Design the hood over a robot vacuum's two brush rollers; it rocks upward by 8°. Datum: the rocking axis, 24 mm above the floor, and the robot's middle. Positive is left, rearward and up.
- Rollers: 30.6 mm across, axes 32 and 64.2 mm rearward, 9 mm down, from 83 mm right to 68.5 mm left.
- At 70 mm left, a bearing holder and a gearbox close the end. Two gearbox screws enter there, 46 and 57 mm rearward, 14 mm up.
- The chassis has open half-bearings, 4.7 mm in bore and 4 mm wide, 43.3 mm to each side. Washers 12 mm across keep the hood in them; they are screwed on bosses 6.5 mm across, 53 mm to each side, with their undersides 2.4 mm up.
- A lever, 38 mm to the right and 31 mm up, pushes forward with up to 19 N to lift the rollers.
- Air leaves upward into a rubber bellows: 50 × 12 mm, 51 to 63 mm rearward.
- A guard below hooks on at 64 mm to each side, front and rear.

200,000 a year.

The hood guides air and also works as a lever, so one ABS moulding carries both. Its roof is 1.8 mm thick, and its walls grow from 1.6 mm at the lower edge to 2 mm at the rocking axis. They pass the rollers with 1 to 2 mm of clearance; the front and rear upper edges are rounded, and leave up to 6 mm there. The left end stays open for holder and gearbox, with a block on the roof for each gearbox screw.

Two arms reach forward to trunnions 4.4 mm across, which drop into the half-bearings with 0.3 mm of play and reach 2.5 mm under the washers. The mould parts at their level, so they come out round, and the walls taper up and down from there. One slide forms the screw holes.

The right arm carries a post for the lever. At its root, 19 N × 29 mm = 550 N mm would give a plain post of 6 × 3.5 mm about 45 MPa, more than ABS should bear. A gusset 2.2 mm thick therefore backs it up to just below the lever.

Four ledges take the guard's hooks. A collar 3 mm high round the air passage seats the bellows.

The model, in build123d:

```python
"""Roller housing. The origin is on the floor under the robot's centre; x points left, y rearward and z up. The rocking axis lies at y = -60, z = 24."""

import math
from build123d import *

DRAFT = 0.6  # degrees
LEAN = math.tan(math.radians(DRAFT))
WALL = 2.0
PILOT = 2.3
PILOT_DEEP = 8.5
HOUSING_X, HOUSING_Y, HOUSING_Z = (-87.0, 70.0), (-47.2, 22.5), (4.0, 34.0)
GEARBOX_LUGS = [(-14.0, 38.0), (-3.0, 38.0)]
ROCK = (-60.0, 24.0)
ROCK_X = 38.0
ROCK_D = 4.4
THROAT_X, THROAT_Y, THROAT_Z = 25.0, (-9.0, 3.0), 37.0
LIFT_Z = 51.0
HOOK_AT = 64.0
PLANES = {"Z": (Plane.XY, 1), "X": (Plane.YZ, 1), "Y": (Plane.XZ, -1)}


def outline(*corners):
    """A polygon; a third number rounds that corner."""
    with BuildSketch() as s:
        Polygon(*[c[:2] for c in corners], align=None)
        for x, y, r in [c for c in corners if len(c) > 2 and c[2]]:
            fillet(s.vertices().sort_by_distance((x, y))[0], r)
    return s.face()


def rect(x0, x1, y0, y1, r=0):
    return outline((x0, y0, r), (x1, y0, r), (x1, y1, r), (x0, y1, r))


def oblong(w, h, r=0, at=(0, 0)):
    return rect(at[0] - w / 2, at[0] + w / 2, at[1] - h / 2, at[1] + h / 2, r)


def disc(d, at=(0, 0)):
    return Pos(*at) * Face(Wire.make_circle(d / 2))


def discs(d, places):
    return [disc(d, at) for at in places]


def prism(face, start, end, axis="Z", draft=DRAFT, radius=0):
    """The outline, which has its size at start, drawn along the axis to end, narrowing by the draft; a radius rounds its end."""
    plane, sign = PLANES[axis]
    solid = Solid.extrude(face, (0, 0, sign * (end - start)))
    if draft:
        sides = [f for f in solid.faces() if abs(f.normal_at().Z) < 0.5]
        solid = solid.draft(sides, Plane.XY if sign * (end - start) > 0 else -Plane.XY, draft)
    if radius:
        solid = solid.fillet(radius, solid.faces().sort_by(lambda f: abs(f.center().Z))[-1].edges())
    return plane.offset(sign * start).location * solid


def pad(faces, start, end, axis="Z", draft=DRAFT, radius=0, mode=Mode.ADD):
    add([prism(f, start, end, axis, draft, radius) for shape in (faces if isinstance(faces, list) else [faces]) for f in shape.faces()], mode=mode)


def pocket(faces, mouth, floor, axis="Z", draft=DRAFT, radius=0):
    pad(faces, mouth, floor, axis, draft, radius, Mode.SUBTRACT)


def pilots(places, top, way=-1, axis="Z", deep=PILOT_DEEP):
    pocket(discs(PILOT + LEAN * deep, places), top, top + way * deep, axis)


def housing_body(inset):
    (x0, x1), (y0, y1), (low, high) = HOUSING_X, HOUSING_Y, HOUSING_Z
    plan = rect(x0 + inset, x1 + 5, y0 + inset, y1 - inset)
    solid = prism(plan, low - 1, high) if inset else prism(plan, ROCK[1], low) + prism(plan, ROCK[1], high)
    arch = prism(outline((y0 + inset - 0.05, -1), (y1 - inset + 0.05, -1), (y1 - inset + 0.05, high - inset, 9.5 - inset), (y0 + inset - 0.05, high - inset, 9.5 - inset)), x0 - 5, x1 + 3 * inset, "X", 0)
    return solid & arch


def throat_plan(grow):
    return rect(-THROAT_X - grow, THROAT_X + grow, THROAT_Y[0] - grow, THROAT_Y[1] + grow, 3 + grow)


CATCHES = [(s * HOOK_AT, y, way) for s in (-1, 1) for y, way in zip(HOUSING_Y, (-1, 1))]
CATCH_Z = ROCK[1] + 1.5

roof = HOUSING_Z[1]
with BuildPart() as p:
    add(housing_body(0))
    # arms with their trunnions; the post on one takes the lift lever
    for s in (-1, 1):
        arm = rect(s * ROCK_X - 3, s * ROCK_X + 3, ROCK[0] - 2.2, HOUSING_Y[0] + 1)
        pad(arm, ROCK[1] - 1.5, CATCH_Z, draft=0)
        pad(oblong(1.8, 16, 0, (s * ROCK_X, ROCK[0] + 9)), CATCH_Z, CATCH_Z + 4)
        pad(disc(ROCK_D, ROCK), s * (ROCK_X - 3), s * (ROCK_X + 11.5), "X", 0)
    pad(rect(-ROCK_X - 3, -ROCK_X + 3, ROCK[0] - 2.2, ROCK[0] + 1.3), CATCH_Z, LIFT_Z + 6)
    gusset = outline((ROCK[0], CATCH_Z), (HOUSING_Y[0] + 1, CATCH_Z), (HOUSING_Y[0] + 1, CATCH_Z + 3), (ROCK[0], LIFT_Z - 1))
    add(prism(gusset, -ROCK_X - 2, -ROCK_X + 2, "X", 0) & prism(oblong(2.2, 40, 0, (-ROCK_X, ROCK[0])), CATCH_Z, LIFT_Z))
    pad([oblong(9, 2.4, 0, (x, y)) for x, y, _ in CATCHES], ROCK[1] - 1.5, CATCH_Z, draft=0)
    pad(throat_plan(WALL), roof, THROAT_Z, draft=0)
    pad([oblong(8.6, 6.8, 0, (HOUSING_X[1] - 4.3, y)) for y, _ in GEARBOX_LUGS], roof, GEARBOX_LUGS[0][1] + 3.4)
    pilots(GEARBOX_LUGS, HOUSING_X[1] + 1, -1, "X", 10)
    add(housing_body(1.8), mode=Mode.SUBTRACT)
    pocket(throat_plan(0), roof - 2.5, THROAT_Z)

result = p.part
```
